A folding propeller's hub is two metal plates with a spacer between them; the spacer is yours. Take the rotor's axis as origin.

The plates are 2 mm thick and 21 mm wide at the centre, and taper to 16 at the blade pivots, 24 out on each side. Each blade turns on a screw shoulder 10 long, which must equal the hub's full thickness. The blade's root is a disc 15 across, with a neck 13 wide. The spacer has to stop each blade when it has folded 90 degrees to either side.

The motor centres the hub on a 4 mm pilot. Two M3 screws, 12 apart and square to the line of the pivots, clamp it. Torque is 0.4 N m, 0.7 at peak, at 7,000 rpm. The plates carry the blades' pull. Eight per aircraft, 1,200 a year.

The thickness matters most: 10 less two plates of 2 leaves 6 mm. The blades' pull stays in the plates, so the spacer only takes clamping and the touch of a folded blade. Phenolic laminate is light and does that. It is faced to 6 and then routed.

The outline follows the plates and is cut off 17.47 mm from the axis. A folded blade's neck lies at 24 - 6.5 = 17.5, so it meets the end with 0.03 of play. The root disc needs more room than the neck, so a hollow of 7.9 radius round each pivot clears it by 0.4. The flats on either side of the hollow are the stops.

The bore is 4.1 for the pilot, with 3.1 holes for the screws. Two 8 mm holes, 9 out on each side, save weight and leave about 3 mm of wall towards bore and ends.

CAD program (FreeCAD, mm):

```python
"""Hub spacer."""

import math
import FreeCAD as App
import Part
from FreeCAD import Vector

STOP_PLAY = 0.03
PROP_BORE = 4
PROP_SCREWS = 12
HUB_SCREW_HOLE = 3.1
HUB_W = 21
HUB_END_W = 16
HUB_PLATE_T = 2
BLADE_PIVOT = 24
HUB_CORE = (9, 8)  # the spacer's two lightening holes: x and diameter
ROOT_D = 15
ROOT_NECK = (11, 13)
BLADE_PIN_L = 10


def polar(r, angle):
    return (r * math.cos(math.radians(angle)), r * math.sin(math.radians(angle)))


def both_sides(points):
    return [(side * x, y) for x, y in points for side in (-1, 1)]


HUB_SCREWS, BLADE_BOLTS = [(0, -PROP_SCREWS / 2), (0, PROP_SCREWS / 2)], both_sides([(BLADE_PIVOT, 0)])
HUB_T = BLADE_PIN_L
HUB_GAP = HUB_T - 2 * HUB_PLATE_T


def hub_outline():
    slant = math.degrees(math.acos((HUB_W - HUB_END_W) / 2 / BLADE_PIVOT))
    # each flank leaves the hub circle at a tangent and runs to the flat end
    x, y = polar(HUB_W / 2, slant)
    end_x = BLADE_PIVOT - STOP_PLAY - ROOT_NECK[1] / 2
    end_y = y - (end_x - x) / math.tan(math.radians(slant))
    right = Part.makePolygon([Vector(x, -y), Vector(end_x, -end_y), Vector(end_x, end_y), Vector(x, y)])
    top = Part.Arc(Vector(x, y), Vector(0, HUB_W / 2), Vector(-x, y)).toShape()
    left = Part.makePolygon([Vector(-x, y), Vector(-end_x, end_y), Vector(-end_x, -end_y), Vector(-x, -y)])
    bottom = Part.Arc(Vector(-x, -y), Vector(0, -HUB_W / 2), Vector(x, -y)).toShape()
    return Part.Wire(right.Edges + [top] + left.Edges + [bottom])


def holes(points, radius):
    return [Part.makeCylinder(radius, HUB_GAP, Vector(x, y, 0)) for x, y in points]


spacer = Part.Face(hub_outline()).extrude(Vector(0, 0, HUB_GAP))
spacer = spacer.cut(
    holes([(0, 0)], (PROP_BORE + 0.1) / 2)
    + holes(HUB_SCREWS, HUB_SCREW_HOLE / 2)
    + holes(BLADE_BOLTS, ROOT_D / 2 + 0.4)
    + holes(both_sides([(HUB_CORE[0], 0)]), HUB_CORE[1] / 2)
)

result = spacer
Part.show(result)
```
